The forearm of our electrode arm is a parallelogram, and this bar is its lower side. It keeps the electrode holder level and anchors the balance spring.

Take the elbow pivot as datum. The holder's pivot is 155 mm along. Both are 3 mm steel pins fast in the neighbours; the holder's fork is 17.4 mm wide. Play of 0.1 mm is acceptable at each. The spring, 6.5 mm across, hooks onto a 3 mm pin, knurled at one end and fast in this bar, 66 mm along and 15 mm above the pivot line, and pulls toward the elbow with about 10 N at rest and 15 N in the lowest position.

The bar moves inside the forearm link, whose flanges are 17.6 mm apart. In the lowest position the link's roof comes down to 20.5 mm above the bar's line at mid-length, and the two pivot lines close to 9.4 mm. A hand may press on the holder with 8 N, 53 mm ahead of the wrist. 3,000 a year.

A straight bar would need a tall lug to reach the spring's pin, 15 mm above the pivots. I arch the whole bar instead, so that the pin passes through its flanges. At mid-length they end 19 mm above the line, still under the link's roof.

The section is a channel with its web underneath, injection-moulded in glass-filled nylon with 2.2 mm walls. It is 17 mm wide, which leaves about 0.3 mm a side in the link, and 12.6 mm inside, so the 6.5 mm spring runs between the flanges.

The hand's load gives 8 x 53 / 9.4 = 45 N of thrust. The arch puts the section's centre about 12 mm off that line, so the bar also bends, by 45 x 12 = 540 N mm. The channel is 11 mm deep there to take it.

The end bores are 3.1 mm and stay as moulded, because 0.1 mm of play is allowed. The spring pin's holes are 3 mm, to hold it fast.

The part in CadQuery (millimetres):

```python
"""Under bar. Drawn web up; it lies web down, inside the upper link."""

from math import radians, tan
import cadquery as cq

COVE = 1.2  # radius of the mouldings' inside corners
UPPER_L = 155
FLANGE = 2.2
ARM_DRAFT = 0.5
UNDER_HALF = 8.5
PIN_D = 3
MOULDED = 0.1
UNDER_WEB = [(3, 3.5), (77, -8), (152, 3.5)]
SPRING_PINS = (10, 1), (66, 15)  # on the upper link and on the under bar


def lean(height, angle):
    return height * tan(radians(angle))


def between_flanges(half, draft=ARM_DRAFT):
    """The room between two flanges that lie at y = ±half; it is a flange narrower at z = 0, and closes upward by the draft."""
    low, high = (half - FLANGE + lean(z, draft) for z in (60, -60))
    return (
        cq.Workplane("YZ")
        .polyline([(-low, -60), (low, -60), (high, 60), (-high, 60)])
        .close()
        .extrude(200, both=True)
    )


def band(upper, lower, half):
    """The side view between two arcs, drawn out to y = ±half."""
    return (
        cq.Workplane("XZ")
        .moveTo(*upper[0])
        .threePointArc(upper[1], upper[2])
        .lineTo(*lower[2])
        .threePointArc(lower[1], lower[0])
        .close()
        .extrude(half, both=True)
    )


def sunk(arc, depth):
    return [(x, z - depth) for x, z in arc]


def crown_edges(body):
    """The two long edges of its curved top."""
    return body.faces("%CYLINDER").faces(">Z").edges("not %LINE")


# A web on top with broken edges, and two flanges that run into it with a radius
gap = between_flanges(UNDER_HALF)
room = band(sunk(UNDER_WEB, FLANGE), sunk(UNDER_WEB, 20), UNDER_HALF).intersect(gap)
room = crown_edges(room).fillet(COVE)

top = band(UNDER_WEB, sunk(UNDER_WEB, FLANGE + 1.5 * COVE), UNDER_HALF)
top = crown_edges(top).chamfer(0.8).cut(room)

ends = (
    cq.Workplane("XZ")
    .pushPoints([(0, 0), (UPPER_L, 0)])
    .circle(3.8)
    .extrude(UNDER_HALF, both=True)
)
feet = (
    cq.Workplane("XZ")
    .pushPoints([(2.5, -0.5), (UPPER_L - 2.5, -0.5)])
    .rect(5, 5.4)
    .extrude(UNDER_HALF, both=True)
)
flanges = (
    band(sunk(UNDER_WEB, 1.2), [(3, -2.8), (77, -19), (152, -2.8)], UNDER_HALF)
    .union(ends)
    .union(feet)
    .cut(gap)
)

bore, (x, z) = PIN_D + MOULDED, SPRING_PINS[1]
bores = (
    cq.Workplane("XZ")
    .pushPoints([(0, 0), (UPPER_L, 0)])
    .circle(bore / 2)
    .extrude(20, both=True)
)
spring_hole = cq.Workplane("XZ").center(x, -z).circle(PIN_D / 2).extrude(20, both=True)

result = flanges.union(top).cut(bores).cut(spring_hole)
```
